- Keeps strip curtains and hands off a laser scanner at the tip of a tractor's boom.
- Datum: the centre of the scanner's base; z along its axis, y toward the middle of its view.
- Body: ±46 in x and y, up to z 92. Head: radius 38, up to z 142.
- It looks out all round at z 108–126, except for 90° centred on −y.
- Its base has two M5 threads at x ±26, y −8.
- A cable plug leaves toward −y at z 47; a socket there stands out to y −50.
- A bracket holds the scanner by both sides, so these stay free.
- Load: brushing contact, 50 N.
- 200 a year.

Only the blind quarter behind the scanner may hold metal at the height of its view. The guard is therefore a U: one plate under the base, one over the head and a back joining them. It is cut from 4 mm S235 and folded twice.

The back is 88 wide, with its inner face at y −54. Its edges lie atan(44 / 54) = 39° off the centre of the blind quarter, inside the 45° limit. The top plate clears the head by 2 mm and reaches 14 mm past it in front.

A window of 64 × 108 lets the plug through and leaves two legs of 12 × 4. With 50 N at the top they see 50 × 130 / 64 = 102 MPa. They yield at a little over 100 N, so this is protection from brushing, not from a collision.

The model, in build123d:

```python
"""Sensor guard. Round the boom scanner, in its coordinates."""

import math
from build123d import *

ADD, CUT, COMMON = Mode.ADD, Mode.SUBTRACT, Mode.INTERSECT
CLEAR = {3: 3.4, 4: 4.5, 5: 5.5, 6: 6.6, 8: 9, 10: 11, 12: 13.5, 16: 17.5}


def sin(degrees):
    return math.sin(math.radians(degrees))


def tan(degrees):
    return math.tan(math.radians(degrees))


def grid(us, vs):
    return [(u, v) for u in us for v in vs]


def pair(size, middle=0):
    return (middle - size, middle + size)


SCANNER_R = 46
SCANNER_LONG = 142
SCANNER_BASE_SCREWS = grid(pair(26), (-8,))
SENSOR_T = 4


def plane(axis, where):
    """The sketch plane square to an axis: (y, z) on x, (x, z) on y, (x, y) on z."""
    return {"x": Plane.YZ.offset(where), "y": Plane.XZ.offset(-where), "z": Plane.XY.offset(where)}[axis]


def path(points, closed=False):
    """Lines through the points; a third number rounds that corner."""
    spots, edges, corners = [Vector(p[0], p[1]) for p in points], [], []
    for k, p in enumerate(points):
        here = spots[k]
        if len(p) < 3 or not p[2]:
            corners.append((here, None, here))
            continue
        a, b = (spots[k - 1] - here).normalized(), (spots[(k + 1) % len(spots)] - here).normalized()
        half = a.get_angle(b) / 2
        corners.append((here + a * (p[2] / tan(half)), here + (a + b).normalized() * (p[2] / sin(half) - p[2]), here + b * (p[2] / tan(half))))
    for k, (start, middle, end) in enumerate(corners):
        if middle is not None:
            edges.append(Edge.make_three_point_arc(start, middle, end))
        if (closed or k + 1 < len(corners)) and (corners[(k + 1) % len(corners)][0] - end).length > 1e-6:
            edges.append(Edge.make_line(end, corners[(k + 1) % len(corners)][0]))
    return Wire(edges)


def outline(points):
    return Face(path(points, closed=True))


def oblong(us, vs, r=0):
    return [(us[0], vs[0], r), (us[1], vs[0], r), (us[1], vs[1], r), (us[0], vs[1], r)]


def folded(points, t, r=None):
    """The section of a folded strip that lies to the left of the points; r, or a corner's third number, is the inside radius."""
    spots = [Vector(p[0], p[1]) for p in points]
    ways = [(b - a).normalized() for a, b in zip(spots, spots[1:])]
    near, far = [], []
    for k, here in enumerate(spots):
        a, b = ways[max(k - 1, 0)], ways[min(k, len(ways) - 1)]
        other, turn = here + Vector(0, 0, 1).cross(a + b) * (t / (1 + a.dot(b))), a.cross(b).Z
        inside = points[k][2] if len(points[k]) > 2 else r or (t if t < 8 else 1.5 * t)
        radii = (0, 0) if abs(turn) < 1e-9 else (inside + t, inside) if turn > 0 else (inside, inside + t)
        near.append((here.X, here.Y, radii[0]))
        far.append((other.X, other.Y, radii[1]))
    return near + far[::-1]


def pad(axis, span, shape, mode=ADD):
    """Extrudes an outline between two places on an axis, or along a plane's normal."""
    base = axis.offset(span[0]) if isinstance(axis, Plane) else plane(axis, span[0])
    way = base.z_dir * (-1 if axis == "y" else 1) * math.copysign(1, span[1] - span[0])
    extrude(base * (shape if isinstance(shape, Face) else outline(shape)), abs(span[1] - span[0]), dir=way, mode=mode)


def rounds(axis, span, d, spots=((0, 0),), mode=ADD):
    """Round bosses on the spots, between two places on an axis."""
    base = axis.offset(sum(span) / 2) if isinstance(axis, Plane) else plane(axis, sum(span) / 2)
    with Locations(*[base.location * Pos(u, v) for u, v in spots]):
        Cylinder(d / 2, abs(span[1] - span[0]), mode=mode)


def holes(axis, span, d, spots=((0, 0),)):
    rounds(axis, span, d, spots, CUT)


with BuildPart() as part:
    back, top, half = -SCANNER_R - 12, SCANNER_LONG + 2 + SENSOR_T, SCANNER_R - 2
    pad("x", pair(half), folded([(half + 8, top), (back, top), (back, -SENSOR_T), (half + 8, -SENSOR_T)], SENSOR_T))
    pad("z", (-SENSOR_T, top), [(-half, back), (half, back), (half, half + 8, half - 1), (-half, half + 8, half - 1)], COMMON)
    pad("y", (back, back + SENSOR_T), oblong(pair(half - 12), (16, top - 24), 6), CUT)
    holes("z", (-SENSOR_T, 0), CLEAR[5], SCANNER_BASE_SCREWS)

result = part.part
```
